Design the removable lid for a cable channel on a cleanroom robot. The channel's back is 62 mm wide, but only 57 in the bend, and from 331 mm on it widens to 88 at 368. From its upper edge it slopes down at 30° for 154 mm, bends through 60° at 55 mm radius until 211 mm, and then drops vertically to 385 mm. Threads lie on the middle line: M4 at 8 and 369 mm, and M3 at 112, 182 and 270 mm, in bars level with the rim. A foam frame, 52 mm wide outside and 5 mm broad, runs from 15 to 384 mm. It stands 1.2 mm proud of the rim, and the lid must press it flush all round. Outside, the robot's second arm can swing behind the channel, and only the controller keeps it off, so the lid must stay low. A round conduit fitting stands on the channel's top, right up to the upper edge. Repair staff take the lid off now and then, and it is wiped with cleaning agents. Yearly need: 1,500.

At 1,500 a year a mould pays, and it gives the bent shape and a smooth white surface in one step. The lid is ABS, 2.5 mm thick, and follows the channel's back round its bend.

Pulled square to one leg, the mould would leave the other leg at only 30° to the pull. I tilt the part so that the pull lies halfway, 30° from the normal of each leg, and both draw equally well. The outline is cut along that same direction with 0.7° of draft. That makes the lid 64 mm wide at its lower end and 61.4 at the bend. Its edge follows the rim within 1 mm where that is 62 mm wide, stands over it by 2 mm a side in the bend, and lies on the broad face of the foot at the lower end. The 52 mm foam frame is covered everywhere.

The M3 holes are countersunk for flush heads, so nothing stands up in the middle to catch a cloth. The end holes are plain, 4.5 mm for M4. All are drilled in a jig, since four of the five lie 30° off the pull. Two shallow swellings stand on the outside, one on each leg. They reach 7.5 mm above the rim, and the controller must keep the second arm clear of that.

The part in CadQuery (millimetres):

```python
"""Bracket lid. The bracket is the body with the channel.

Origin: on the middle line, 637 below the channel's upper edge and 28 in front of it; x points to the back, z up.
"""

import math
import cadquery as cq

CLEAR = {3: 3.4, 4: 4.5, 5: 5.5, 6: 6.6, 8: 9.0, 10: 11.0}
COUNTERSINK = 2.24
BRACKET_TOP = 637
BRACKET_BACK = 188.5
BRACKET_HALF = 31
BRACKET_SLOPE, BRACKET_CREST, BRACKET_BEND = 30, 28, 55
LID_T, LID_START, LID_END, LID_SCREW_S, LID_SCREW_Z = 2.5, 2, 338, 8, 355
LID_BARS = (112, 182, 270)


def slope(degrees):
    return math.tan(math.radians(degrees))


def turned(*profile):
    """A body of revolution about z through (radius, height) corners."""
    return cq.Workplane("XZ").polyline(profile).close().revolve(360, (0, 0, 0), (0, 1, 0))


def slab(length, width, radius):
    return cq.Sketch().rect(length, width).vertices().fillet(radius)


BACK_CORNER = (BRACKET_BACK, BRACKET_TOP - (BRACKET_BACK - BRACKET_CREST) * slope(BRACKET_SLOPE))
BACK_SLOPE = cq.Location((BRACKET_CREST, 0, BRACKET_TOP), (0, 1, 0), BRACKET_SLOPE)  # x runs down the slope
BACK_UPRIGHT = cq.Location((BRACKET_BACK, 0, 0), (0, 1, 0), 90)  # x runs down
LID_SCREWS = [BACK_SLOPE * cq.Location((LID_SCREW_S, 0, 0)), BACK_UPRIGHT * cq.Location((-LID_SCREW_Z, 0, 0))]


def back_line(out=0.0):
    """Corners of the bracket's back, moved out by so much: at the crest's height, and at the bend."""
    turn = math.radians(BRACKET_SLOPE)
    return (BRACKET_CREST + out / math.sin(turn), BRACKET_TOP), (BRACKET_BACK + out, BACK_CORNER[1] + out * math.tan(math.pi / 4 - turn / 2))


BEND_TURN = 90 - BRACKET_SLOPE
BEND_START = math.dist(BACK_CORNER, (BRACKET_CREST, BRACKET_TOP)) - BRACKET_BEND * slope(BEND_TURN / 2)
BEND_END = BEND_START + BRACKET_BEND * math.radians(BEND_TURN)


def on_back(s):
    """The place on the bracket's back so far down from the crest; x runs on down, z points out."""
    bent = min(max(s, BEND_START), BEND_END)
    turn = math.degrees((bent - BEND_START) / BRACKET_BEND)
    return BACK_SLOPE * cq.Location((BEND_START, 0, -BRACKET_BEND), (0, 1, 0), turn) * cq.Location((s - bent, 0, BRACKET_BEND))


LID_BAR_SCREWS = [on_back(s) for s in LID_BARS]


def lid_skin(out, reach=20):
    """All that lies inside the lid's face at that distance from the bracket's back, with its two swellings."""
    crest, bend = back_line(out)
    start, end = (crest[0] - reach, crest[1] + reach * slope(BRACKET_SLOPE)), LID_END - reach
    half = BRACKET_HALF + reach
    skin = (
        cq.Workplane("XZ", origin=(0, half, 0))
        .polyline([start, bend, (bend[0], end), (start[0], end)])
        .close()
        .extrude(2 * half)
        .edges(cq.selectors.NearestToPointSelector((bend[0], 0, bend[1])))
        .fillet(BRACKET_BEND + out)
    )
    sections = [
        slab(length + out, width + out, r + out / 2).moved(cq.Location((0, 0, out + z)))
        for z, length, width, r in ((-1, 70, 40, 14), (5, 44, 20, 6))
    ]
    swelling = cq.Workplane("XY").placeSketch(*sections).loft(ruled=True).val()
    for place in (BACK_SLOPE * cq.Location((68, 0, 0)), BACK_UPRIGHT * cq.Location((-411, 0, 0))):
        skin = skin.union(swelling.moved(place))
    return skin


def lid_limits():
    """The lid's outline, drawn along the pull of its mould."""
    pull = cq.Location((0, 0, 0), (0, 1, 0), 90 - BRACKET_SLOPE)
    places = (BACK_SLOPE * cq.Location((LID_START, 0, 0)), BACK_UPRIGHT * cq.Location((-LID_END, 0, 0)))
    ends = [(pull.inverse * p).toTuple()[0] for p in places]
    limits = (
        cq.Workplane("XY")
        .placeSketch(slab(ends[1][0] - ends[0][0], 2 * BRACKET_HALF + 2, 4))
        .extrude(160, taper=0.7)
    )
    base = cq.Location(((ends[0][0] + ends[1][0]) / 2, 0, min(p[2] for p in ends) - 10))
    return cq.Workplane(obj=limits.val().moved(pull * base))


def lid_moulding():
    return lid_skin(LID_T).cut(lid_skin(0)).intersect(lid_limits())


def countersink(size):
    """For an ISO 10642 screw, into -z."""
    top = COUNTERSINK * size / 2
    return turned((0, 0), (top, 0), (CLEAR[size] / 2, CLEAR[size] / 2 - top), (CLEAR[size] / 2, -3 * size), (0, -3 * size))


lid = lid_moulding()
screw_hole = cq.Workplane("XY").cylinder(2 * (LID_T + 1), CLEAR[4] / 2).val()
for place in LID_SCREWS:
    lid = lid.cut(screw_hole.moved(place))
bar_hole = countersink(3).val()
for place in LID_BAR_SCREWS:
    lid = lid.cut(bar_hole.moved(place * cq.Location((0, 0, LID_T))))

result = lid
```
